- Job: joins a stepper motor to the rear of a gripper's housing and carries its torque, 0.8 N m at most, and its 0.5 kg.
- Housing, seen from its axis: rear face 64 mm square with corners on a 78.5 mm circle; M4 threads at ±26.5, ±14. A recess 51 mm across has room for screw heads.
- Motor: 42 mm square, four M3 on a 31 mm square, pilot 22 mm across and 2 mm high.
- A ring on the housing centres the pilot. It's 31 mm across and stands 1.6 mm out of the rear face. It mustn't touch the motor's face, yet at least 1.5 mm of the pilot must sit in it.
- The motor must come off with four screws, reached from behind.
- 3,000 a year.

The ring sets the thickness. Below 1.6 mm it would touch the motor; above 2.1 mm too little of the pilot would be held. Standard 2 mm sheet fits between.

The ring also does the centring, so every hole here can have clearance: 32 mm round the ring, 3.4 mm for M3 and 4.8 mm for M4. A laser holds that without further machining. The material is 6061-T6, anodised. The loads are small: 0.8 N m on four screws 30 mm from the axis is 7 N each.

The motor's screws go in from the front, with their heads in the housing's recess. The M4 screws go in from behind; their 7 mm heads pass the motor's side by 2 mm, so the motor comes off with its plate. The outline is 61 mm square with corners cut to a 73 mm circle, just inside the housing's edge.

The model, in CadQuery:

```python
"""Motor plate."""

import cadquery as cq

RING_BOSS_D = 31
PLATE, PLATE_CORNER_D, PLATE_T, PLATE_CORNER_R = 61, 73, 2, 2
PLATE_BORE_D = RING_BOSS_D + 1
PLATE_SCREWS = [(sx * 26.5, sy * 14) for sx in (1, -1) for sy in (1, -1)]
PLATE_HOLE_D = 4.8
MOTOR_PITCH = 31
MOTOR_HOLES = [(sx * MOTOR_PITCH / 2, sy * MOTOR_PITCH / 2) for sx, sy in ((1, 1), (-1, 1), (-1, -1), (1, -1))]
M3_CLEAR = 3.4


def clipped_square(side, corner_d, thickness, radius=0):
    """A square plate whose corners lie on a circle."""
    disc = cq.Workplane("XY").circle(corner_d / 2).extrude(thickness)
    outline = cq.Workplane("XY").rect(side, side).extrude(thickness).intersect(disc)
    if radius:
        outline = outline.edges("|Z").fillet(radius)
    return outline


plate = (
    clipped_square(PLATE, PLATE_CORNER_D, PLATE_T, PLATE_CORNER_R)
    .faces(">Z")
    .workplane(origin=(0, 0, 0))
    .hole(PLATE_BORE_D)
    .pushPoints(MOTOR_HOLES)
    .hole(M3_CLEAR)
    .pushPoints(PLATE_SCREWS)
    .hole(PLATE_HOLE_D)
)

result = plate
```
